- The part joins a crank pin to the middle of a laboratory shaker's tray. The pin carries the tray round a 3.6 mm circle; the tray itself does not turn.
- Datum: the tray's underside, on the pin's axis. The tray is 2.5 mm sheet with a 25 mm middle hole and four 4.5 mm holes at (±13.8, ±13.8) mm.
- The pin runs in a 6200 bearing (10 x 30 x 9 mm), whose top lies level with the datum.
- Under the bearing the pin has an 11.2 mm shoulder. The 15 mm shaft below it, 1.8 mm off the pin's axis, ends 15 mm under the datum. A fixed rubber ring lies 22 mm under the datum.
- Load: 4.4 kg at up to 2,500 rpm pulls sideways with about 540 N, in a direction that goes round once a turn.
- Surroundings: 4 to 40 °C, with condensation.
- 2,000 a year.

The pull travels round the bearing's outer ring, so a loose ring would creep in its seat. I bore the seat to 29.99 mm, 0.01 mm under the ring.

That small grip decides the material. An aluminium seat, warmed by 20 °C, would open by 30 x 0.000011 x 20 = 0.007 mm more than the ring and lose most of it. Steel grows with the bearing. A free-cutting grade turns well from bar; whether blackening keeps rust off it must be tested.

The height of 13 mm is the 9 mm seat plus a 4 mm lip, and it ends 2 mm above the shaft. The lip's 25 mm bore clears the pin's shoulder and leaves a 2.5 mm ledge under the outer ring. The tray, with the same 25 mm hole, covers the ring from above, so it is held both ways.

Four M4 threads match the tray's holes. With an outside diameter of 48 mm, each has about 2.5 mm of steel towards the seat and towards the rim.

The model, in build123d:

```python
"""Tray boss. The origin is on the pin's axis at the boss's lower face; the tray's underside is at z = 13."""

from build123d import *

CORNERS = [(-1, -1), (1, -1), (1, 1), (-1, 1)]  # from the front left, anticlockwise
PIN_BEARING = (10, 30, 9)
SEAT_FIT = 0.01
BOSS_D, BOSS_H, BOSS_BORE, BOSS_SCREWS = 48, 13, 25, [(13.8 * a, 13.8 * b) for a, b in CORNERS]


def outline(*corners):
    """A face through (x, y) corners, anticlockwise; a third number rounds its corner."""
    face = Face(Wire.make_polygon([c[:2] for c in corners]))
    for x, y, r in (c for c in corners if len(c) == 3):
        face = face.fillet_2d(r, [face.vertices().sort_by_distance((x, y, 0))[0]])
    return face


def section(*corners):
    """An outline of (radius, height) corners, to be revolved about z."""
    return Plane.XZ * outline(*corners)


bore, floor = (PIN_BEARING[1] - SEAT_FIT) / 2, BOSS_H - PIN_BEARING[2]
with BuildPart() as boss:
    revolve(section((BOSS_BORE / 2, 0), (BOSS_D / 2 - 0.5, 0), (BOSS_D / 2, 0.5), (BOSS_D / 2, BOSS_H), (bore + 0.5, BOSS_H),
                    (bore, BOSS_H - 0.5), (bore, floor), (BOSS_BORE / 2, floor)), Axis.Z)
    with Locations(*BOSS_SCREWS):
        Hole(2, BOSS_H)

result = boss.part
```
